A pedal robot has two safety springs, one on the brake's drive and one on the accelerator's. Each needs a fixed support for one end, and one part should suit both places.

- It mounts on the flat side of a block, on two M5 threads 14 mm apart on a level line. The block is 22 mm high, with that line at mid-height.
- The spring's axis is upright, 23 mm out from that side.
- On the brake, the spring's upper end lies 39 mm above the threads. On the accelerator, its lower end lies 91 mm below them. In both cases the spring runs back past the threads.
- The spring is 25 mm outside and 19.4 mm inside, and pushes with up to 270 N.
- A 17 mm guide rod slides through the support.
- Forty are needed a year.

The support is a shelf on a leg, which is an angle section. I saw it from extruded 6063-T6, 6.35 mm thick and 30 mm wide, so only holes remain to be drilled.

The leg is 105 mm long and has two pairs of 5.5 mm holes, 39 and 91 mm from the shelf's inner face. Turned one way up it suits the brake, and the other way the accelerator, so there is one part to make and stock.

The shelf is 36 mm long, with an 18 mm hole on the spring's axis. The rod has 0.5 mm of air all round, and the spring still has a ledge to sit on. The spring passes close to the leg; low button heads leave it about 1 mm.

On the accelerator, the weakest section lies across the unused holes: 270 N at 20 mm gives 5.3 N m and about 42 MPa.

CAD program (build123d, mm):

```python
"""Spring seat, drawn the way up that suits the accelerator: x runs out from the block's side, z up from the shelf's outer face."""

from build123d import *

MEDIUM = 6.35
CLEAR = {3: 3.4, 4: 4.5, 5: 5.5, 6: 6.6, 8: 8.4}
BLOCK_W = 64
SPRING_Y = 55
SHELF_L, SHELF_W, SHELF_SCREW = 36, 30, 7  # the last is half the spacing of the two M5 screws
SEAT_LEG = 105
SEAT_BORE = 18
SEAT_REACH = {"brake": 39, "accelerator": 91}  # from the seat's screws to the spring: up on the brake, down on the accelerator
REAR = Rot(0, 90, 0)
UNDER = (Align.CENTER, Align.CENTER, Align.MAX)
BOTH = (-1, 1)


def bore(d, depth):
    """A flat-bottomed hole down from each current location."""
    Cylinder(d / 2, depth, align=UNDER, mode=Mode.SUBTRACT)


def slab(x0, x1, width, z0, z1, mode=Mode.ADD):
    """A box that is centred across y."""
    with Locations(((x0 + x1) / 2, 0, (z0 + z1) / 2)):
        Box(x1 - x0, width, z1 - z0, mode=mode)


def shelf_screws(height):
    return [Pos(MEDIUM, j * SHELF_SCREW, MEDIUM + height) * REAR for j in BOTH]


leg = SEAT_LEG
flank = BLOCK_W / 2
hole = SEAT_BORE
heights = SEAT_REACH.values()

with BuildPart() as angle:
    slab(0, SHELF_L, SHELF_W, 0, leg)
    slab(MEDIUM, SHELF_L, SHELF_W, MEDIUM, leg, Mode.SUBTRACT)
    with Locations((SPRING_Y - flank, 0, MEDIUM)):
        bore(hole, MEDIUM)
    with Locations(*[place for height in heights for place in shelf_screws(height)]):
        bore(CLEAR[5], MEDIUM)

result = angle.part
```
